- A cover that keeps fingers and dust away from the moving drive of a small gripper.
- Datum: middle of its top edge, on the inner face; x along the gripper.
- It lies against pillars with M3 threads at x ±19, 13 mm below the top edge.
- End plates stand 60 mm apart at its ends, and their edges reach 1 mm further out than the pillars.
- A deck lies 21 mm below the top edge. Moisture and old grease must be able to leave it.
- Jaws slide 0.5 mm behind the inner face.
- It carries no load, and comes off whenever the drive is greased.
- 400 a year, indoors.

A flat blank is enough, because the pillars give it a flat seat and nothing loads it. I laser cut it from 1 mm 5052 sheet, which brings it flush with the end plates and weighs about 3 g. Tumbling takes off the cut edge, and clear anodising protects it. A milled cover would cost more and do no better.

The length is 59.8 mm, for 0.1 mm of play at each end. The height is 20.7 mm, so a 0.3 mm slit stays open above the deck and lets it drain. That is still too narrow for a finger. On its screws the plate can hang 0.2 mm lower, which would leave only 0.1 mm, so hold its top edge level with the tops of the end plates while tightening them.

Two plain 3.4 mm holes take the M3 screws. With no tabs or hooks, two screws free the plate, and either face can go inward.

CAD program (build123d, mm):

```python
"""Side plate. Covers the drive. Lies flat; origin: middle of the top edge, on the inner face."""

from build123d import *

LENGTH = 70
FRAME_Z = 56
CLEAR = {2.5: 2.9, 3: 3.4, 4: 4.5, 5: 5.5}  # ISO 273 medium holes
END_T, SIDE_T, SIDE_H, SIDE_PLAY = 5, 1, 20.7, 0.2
SIDE_SCREW_X, SIDE_SCREW_Z = 19, 43
BOSS_L = LENGTH - 2 * END_T
SIDES = (-1, 1)

with BuildPart() as plate:
    with BuildSketch():
        Rectangle(BOSS_L - SIDE_PLAY, SIDE_H, align=(Align.CENTER, Align.MAX))
        with Locations(*[(s * SIDE_SCREW_X, SIDE_SCREW_Z - FRAME_Z) for s in SIDES]):
            Circle(CLEAR[3] / 2, mode=Mode.SUBTRACT)
    extrude(amount=SIDE_T)

result = plate.part
```
